- Purpose: hold a toothed-belt idler above a robot's deck, and let a technician tension the belt.
- Idler: bought, on a stud with a 14 mm shoulder, which takes an M5 screw from behind. The shoulder's face is 10 mm behind the belt's mid-plane.
- Position: idler axis 12 mm above the deck's top, adjustable 2.5 mm up and down.
- Deck: 4 mm thick, with two holes for M3 screws from below. They are 13 mm behind the belt plane, 9 mm either side of the idler's axis.
- Load: the belt's two runs pull the idler down with up to 500 N together.
- Quantity: six a year, for dry indoor use.

The belt pulls the idler toward the deck, so a small upright plate standing on its own edge is enough. It is laser-cut from 6 mm 6061-T6 and tapped in its foot, with no bend to open under load.

The pull acts 10 mm in front of the plate's face and tries to tip it forward. The screws sit in mid-thickness, 3 mm behind that edge, so they share 500 × 10 / 3 = 1,670 N, or about 830 N each. An M3 screw bears that, in threads 8 mm deep.

The foot is 28 mm long, which leaves 5 mm outside each screw's centre. The M5 screw passes through an upright slot, 5.5 mm wide with 5 mm of travel. The plate ends 11 mm above the idler's axis, leaving almost 6 mm of metal over the slot, and its top corners are rounded.

CAD program (FreeCAD, mm):

```python
"""Idler bracket, drawn lying flat: y is up, and the origin is the idler's axis in mid-travel, on the face that meets the stud."""

import FreeCAD as App
import Part
from FreeCAD import Vector

pitches = {2: 0.4, 3: 0.5, 4: 0.7, 5: 0.8, 6: 1}
clearance = {2: 2.4, 3: 3.4, 4: 4.5, 5: 5.5, 6: 6.6}
plate_t = 4
deck_z = 103
deck_top = deck_z + plate_t
idler_z = 119
bracket_t = 6
belt_adjust = 5
idler_bracket_w, idler_bracket_screws = 28, (-9, 9)
Y = Vector(0, 1, 0)
Z = Vector(0, 0, 1)


def slot(length, width, height):
    """An upright slot along y, centred on the origin; length is between the centres of its ends."""
    y, r = length / 2, width / 2
    wire = Part.Wire([
        Part.LineSegment(Vector(r, -y, 0), Vector(r, y, 0)).toShape(),
        Part.Arc(Vector(r, y, 0), Vector(0, y + r, 0), Vector(-r, y, 0)).toShape(),
        Part.LineSegment(Vector(-r, y, 0), Vector(-r, -y, 0)).toShape(),
        Part.Arc(Vector(-r, -y, 0), Vector(0, -y - r, 0), Vector(r, -y, 0)).toShape(),
    ])
    return Part.Face(wire).extrude(Z * height)


def drill_tapped(shape, points, along, size, depth):
    """Cuts tapped holes into the shape; a blind hole ends in the drill's point."""
    d = size - pitches[size]
    drill_depth = depth + 3 * pitches[size]
    for p in points:
        shape = shape.cut(Part.makeCylinder(d / 2, drill_depth, p, along))
        shape = shape.cut(Part.makeCylinder(size / 2, depth, p, along))
        shape = shape.cut(Part.makeCone(d / 2, 0, 0.3 * d, p + along * drill_depth, along))
    return shape


half, foot, top = idler_bracket_w / 2, deck_top - idler_z, 11

part = Part.makeBox(idler_bracket_w, top - foot, bracket_t, Vector(-half, foot, 0))
top_corners = [
    e for e in part.Edges
    if abs(e.CenterOfMass.y - top) < 1e-6 and abs(abs(e.CenterOfMass.x) - half) < 1e-6
]
part = part.makeFillet(9, top_corners)
part = part.cut(slot(belt_adjust, clearance[5], bracket_t))
part = drill_tapped(part, [Vector(x, foot, bracket_t / 2) for x in idler_bracket_screws], Y, 3, 8)

result = part.removeSplitter()
Part.show(result)
```
